- Two parallel rods guide a carriage through a 30 mm pneumatic stroke; this is one of them.
- Block: 48 mm thick, with a plain PTFE-lined bush of 16 mm bore and 15 mm length at each end. The bushes close slightly when they are pressed in.
- Carriage plate: 1 mm in front of the block when home, with a 16 mm seat 4 mm deep and a countersunk hole for an M8 screw from the front.
- Behind the block there is 30 mm of free depth, then a wall.
- If a sprue sticks, each rod sees a bending moment of 55 N m.
- Runs dry, with millions of strokes.
- 300 a year.

Length comes first. The rod must stay in the rear bush at full stroke and miss the wall at home. At 82 mm it ends 1 mm inside the block when out, and stands 29 mm behind it when home, 1 mm short of the wall.

Hardened, ground and chromed shafting already has the surface that a lined bush needs, so it is sawn to length and only its ends are turned. The tolerance is f7, about 15.97 mm, because the pressed-in bushes close on the rod.

One end has an M8 thread, 17 mm deep, which pulls the rod into its seat. At that end 55 N m gives about 145 MPa around the bore, well within hardened steel. Both ends have a 0.5 mm lead-in, so they enter the bushes without scraping the lining.

The part in build123d (millimetres):

```python
"""Guide rod."""

from math import radians, tan
from build123d import *

M3, M4, M5, M6, M7, M8 = (3, 0.5), (4, 0.7), (5, 0.8), (6, 1), (7, 1), (8, 1.25)
M10_FINE = (10, 1.25)
M12_FINE = (12, 1)
M12_GLAND = (12, 1.5)
M16_FINE = (16, 1.5)
M22_FINE = (22, 1.5)
G18, G14 = (9.73, 0.907), (13.16, 1.337)  # ISO 228 G1/8 and G1/4
TAP_DRILL = {M3: 2.5, M4: 3.3, M5: 4.2, M6: 5, M7: 6, M8: 6.8, M10_FINE: 8.8, M12_FINE: 11, M12_GLAND: 10.5, M16_FINE: 14.5, M22_FINE: 20.5, G18: 8.8, G14: 11.8}
LEAD = 0.5  # lead-in of bores and shaft ends
GUIDE_D = 16
GUIDE_L = 82
GUIDE_ROD_D = GUIDE_D - 0.03  # f7, as the bushes close when they are pressed in


def disc(d, z0, z1, place=Location(), mode=Mode.ADD):
    with Locations(place * Pos(0, 0, (z0 + z1) / 2)):
        Cylinder(d / 2, z1 - z0, mode=mode)


def taper(d0, d1, z0, z1, place=Location(), mode=Mode.ADD):
    with Locations(place * Pos(0, 0, z0)):
        Cone(d0 / 2, d1 / 2, z1 - z0, align=(Align.CENTER, Align.CENTER, Align.MIN), mode=mode)


def shaft(*steps, start=0, lead=LEAD):
    """Turned steps along z, each a diameter and the height where it ends, with a lead-in at both ends."""
    rim, z = [], start
    for d, end in steps:
        rim, z = rim + [(d / 2, z), (d / 2, end)], end
    first, last = rim[0][0], rim[-1][0]
    with BuildSketch(Plane.XZ, mode=Mode.PRIVATE) as half:
        Polygon((0, start), (first - lead, start), (first, start + lead), *rim[1:-1], (last, z - lead), (last - lead, z), (0, z), align=None)
    revolve(half.sketch, Axis.Z)


def holes(places, d, depth):
    for place in places:
        disc(d, -depth, 0, place, Mode.SUBTRACT)


def drilled(places, d, depth):
    """Blind holes that end in the drill's point."""
    holes(places, d, depth)
    for place in places:
        taper(0, d, -depth - d / 2 / tan(radians(70)), -depth, place, Mode.SUBTRACT)


def tapped(places, thread, depth):
    """Blind threads, drilled three pitches deeper."""
    holes(places, thread[0], depth)
    drilled(places, TAP_DRILL[thread], depth + 3 * thread[1])


with BuildPart() as rod:
    shaft((GUIDE_ROD_D, GUIDE_L))
    tapped([Pos(0, 0, GUIDE_L)], M8, 17)

result = rod.part
```
